- Holds the middle of the long shaft on which the two halves of a pool robot's brush turn.
- Datum: the shaft's axis at the robot's mid-plane; aft and up are positive.
- Shaft: 7.94 mm, stainless, fixed neither in turning nor lengthwise; it must slide out sideways when a brush half is changed.
- Brush halves: their hubs end 1.5 mm either side of the mid-plane, the bristles 2 mm. Each hub has a hexagonal socket, 12.4 mm across flats, open toward the middle.
- Body: a flat seat 68 mm up, with screws of 3.5 mm coming down at 10 and 26 mm aft. The pocket round it is 8.5 mm wide at the seat, from 5 to 31 mm aft, and opens 53 mm from the shaft's axis.
- Worst load: 60 N at the shaft, fore and aft, when the robot is set down on its nose.
- Under water, with sand.
- One per robot, 20,000 a year.

Only 3 mm is free between the hubs, so the support is a blade 2.4 mm thick, with 0.3 mm of air each side. Acetal suits it: it is tough, slides on steel and needs no grease in water.

So thin a blade would be a poor bearing. A round nose on each side reaches into the hub's hexagonal socket and makes the bore 6.4 mm long. The noses are 11.6 mm across and clear the 12.4 mm flats. The bore is 8.2 mm, so the shaft slides out.

The blade gets its strength from its width, about 20 mm. Just under the screw bosses, 56 mm above the shaft, 60 N gives 3,360 / (2.4 x 19.7² / 6) = 22 MPa.

At the top two bosses, 7.2 mm across and 12 mm high, take the screws within the 8.5 mm pocket.

It is injection moulded, parting in the blade's plane, with one slide for the screw holes.

The part in build123d (millimetres):

```python
"""Shaft support. A thin blade between the brush halves, hung from the robot's body; the shaft slides out of it when a half is changed.
X runs along the shaft from the mid-plane, Y aft and Z up; the shaft's axis lies at y = -41, z = 48."""

from math import radians, tan
from build123d import *

DRAFT = 0.6
SIDES = (1, -1)
UP = (0, 0, 1)
DOWN = (0, 0, -1)
LEFT = (1, 0, 0)
CUT = Mode.SUBTRACT
BOSS = 7.6
PILOT = 2.8
PILOT_DEPTH = 12.5
BRUSH_Y = -41
BRUSH_Z = 48
BRUSH_GAP = 3
SHAFT_BORE = 8.2
HEXAGON = 12
SUPPORT_SCREWS_Y, SUPPORT_Z = (-31, -15), (104, 116)
BRUSH = (BRUSH_Y, BRUSH_Z)


def lean(height, angle=DRAFT):
    return abs(height) * tan(radians(angle))


def peg(places, way, d, length, draft=DRAFT, mode=Mode.ADD):
    """Round bosses, or cored holes with mode=CUT: d across at each place, and narrowing along way."""
    with Locations(*[Plane(place, z_dir=way) for place in places]):
        if draft:
            Cone(d / 2, d / 2 - length * tan(radians(draft)), length, align=(Align.CENTER, Align.CENTER, Align.MIN), mode=mode)
        else:
            Cylinder(d / 2, length, align=(Align.CENTER, Align.CENTER, Align.MIN), mode=mode)


def pilots(places, way, d=PILOT, depth=PILOT_DEPTH):
    """Cored holes for thread-forming screws, with a lead-in."""
    with BuildPart() as hole:
        turned([(0, 0), (d / 2 + 0.45, 0), (d / 2 + 0.05, 0.4), (d / 2 + 0.05 - lean(depth), depth), (0, depth)])
    with Locations(*[Plane(place, z_dir=way) for place in places]):
        add(hole.part, mode=CUT)


def turned(profile, mode=Mode.ADD):
    """Revolves the points (r, z) about Z."""
    with BuildSketch(Plane.XZ) as section:
        Polygon(*profile, align=None)
    revolve(section.sketch, Axis.Z, mode=mode)


(y0, y1), (low, high) = SUPPORT_SCREWS_Y, SUPPORT_Z
half = BRUSH_GAP / 2 - 0.3
with BuildPart() as support:
    with BuildSketch(Plane.YZ):
        with Locations(BRUSH):
            Circle(10)
        Polygon((BRUSH_Y - 9, BRUSH_Z + 3), (BRUSH_Y + 9, BRUSH_Z - 3), (y1 + 2, low - 4), (y1, high), (y0, high), (y0 - 3, low - 4), align=None)
    extrude(amount=half, both=True)
    peg([(0, y, low) for y in SUPPORT_SCREWS_Y], UP, BOSS - 0.4, high - low, 0)
    for side in SIDES:
        peg([(0, *BRUSH)], (side, 0, 0), HEXAGON - 0.4, 3.2, 1)
    peg([(-4, *BRUSH)], LEFT, SHAFT_BORE, 8, 0, CUT)
    pilots([(0, y, high) for y in SUPPORT_SCREWS_Y], DOWN, depth=10.7)

result = support.part
```
